We need the core of a small robot's forearm. It joins two 4 mm plywood side strips, whose inner faces are 16 mm apart, to a flat gripper base bolted on top.

Distances are from the elbow's axis. A gear between the strips takes up the first 21 mm. The strips run on to 87 mm, and from 30 mm their edges lie 2 mm and 13 mm below the axis; the gripper base rests on the upper edge. Its M3 bolts come down the centreline at 45, 60 and 81 mm. The strips have 3 mm cross pins at 52.5 and 70.5 mm, 7.5 mm below the axis.

The elbow can stall with 3.8 N m, all of which passes through this joint. Ten a year; it stays dry.

Beech holds pins and glue well and is easily sawn to size, so this is a plain block, 57 × 16 × 11 mm. It fills the space between the strips from 30 to 87 mm, flush with their edges, and stays 9 mm from the gear.

Three 3.4 mm holes go down through it for the gripper's bolts. Two 2.9 mm cross holes take the 3 mm pins tightly. Each lies midway between two bolts and at half height, so at least 4 mm of wood is left between crossing holes.

The pins are 18 mm apart. Even without glue, 3.8 N m would load each with about 211 N, or 4.4 MPa on the wood. The glued sides, over 600 mm² each, share that. All holes are drilled in a jig.

The model, in OpenSCAD:

```openscad
// Forearm block.

$fn = 96;

M3_CLEAR = 3.4;
DOWEL_SEAT = 2.9;
BRACKET_HOLES = [12, 27];  // two of the gripper's bolts, from GRIP_MOTOR_U back toward the elbow
GEAR_W = 16;
FORE_STRIP_END = 87;
FORE_BLOCK_U = [30, FORE_STRIP_END];
FORE_BLOCK_H = 11;
FORE_DOWELS = [[52.5, -7.5], [70.5, -7.5]];
PALM_BASE = -2;
GRIP_MOTOR_U = 72;
PALM_BOLT_U = 81;
PALM_BOLTS = [for (d = BRACKET_HOLES) [GRIP_MOTOR_U - d, 0], [PALM_BOLT_U, 0]];
eps = 0.01;

module forearm_block() {
    start = FORE_BLOCK_U[0];
    end = FORE_BLOCK_U[1];
    difference() {
        translate([start, -GEAR_W / 2, PALM_BASE - FORE_BLOCK_H])
            cube([end - start, GEAR_W, FORE_BLOCK_H]);
        for (p = PALM_BOLTS)
            translate([p[0], p[1], PALM_BASE - FORE_BLOCK_H - eps])
                cylinder(d = M3_CLEAR, h = FORE_BLOCK_H + 2 * eps);
        for (p = FORE_DOWELS)
            translate([p[0], 0, p[1]])
                rotate([90, 0, 0])
                    cylinder(d = DOWEL_SEAT, h = GEAR_W + 2 * eps, center = true);  // dowels are pressed in
    }
}

forearm_block();
```
